- Loose half of a collar on a 25 mm tube. One holds a tail lamp, the other the foot of a navigation mast.
- Datum: the tube's axis.
- The opposite half is 8 mm wide. It has 2.3 mm pilot holes at 17.5 mm to each side, in ears 8 mm deep.
- Screws: 2.9 x 13 mm tapping, heads 5.5 mm across.
- On the lamp's arm only 8.5 mm of tube length is free.
- Worst load: a 40 g mast with its centre 100 mm from the tube, knocked at 10 g. That is 0.4 N m trying to turn the collar.
- It must come off without disturbing the tube.
- Outdoors, 50 a year.

Friction has to hold 0.4 N m. With a coefficient of 0.2 on both halves at 12.5 mm radius, the halves must press with 400 / (2 x 0.2 x 12.5) = 80 N. That is 40 N per screw, easy for a 2.9 mm screw in nylon.

So the piece is a plain half ring, 8 mm wide to fit the free length, with a 3 mm wall. Its face stops 0.3 mm short of the tube's middle. Without that gap the ears would meet before the tube is gripped.

The ears span 42 mm and are just under 6 mm thick, which leaves about 7 mm of each screw for the other half. Their 3.4 mm holes let the screws pass freely.

One shape serves both places, printed in nylon powder and dyed to suit.

CAD program (build123d, mm):

```python
"""Lamp clamp."""

from build123d import *

M3_LOOSE = 3.4
ARM_D = 25
CLAMP_GAP = 0.6
COLLAR_WIDTH, COLLAR_D, COLLAR_SPAN, COLLAR_EAR = 8, 31, 42, 6
BOTTOM = (Align.CENTER, Align.CENTER, Align.MIN)
SIDES = (-1, 1)


def collar(ear):
    """Half of a collar on an arm."""
    with BuildSketch() as sketch:
        Circle(COLLAR_D / 2)
        RectangleRounded(COLLAR_SPAN, 2 * ear, 1.5)
        Circle(ARM_D / 2, mode=Mode.SUBTRACT)
        with Locations((0, CLAMP_GAP / 2)):
            Rectangle(COLLAR_SPAN, COLLAR_D, align=(Align.CENTER, Align.MIN), mode=Mode.INTERSECT)
    return sketch.sketch


LAMP_SCREWS = [(0, s * (COLLAR_SPAN / 2 - 3.5)) for s in SIDES]

with BuildPart() as clamp:
    with BuildSketch(Plane.YZ):
        add(collar(COLLAR_EAR))
    extrude(amount=COLLAR_WIDTH / 2, both=True)
    with Locations(*[(x, y, COLLAR_EAR) for x, y in LAMP_SCREWS]):
        Hole(M3_LOOSE / 2)
        Cylinder(3.2, COLLAR_D, align=BOTTOM, mode=Mode.SUBTRACT)

result = clamp.part
```
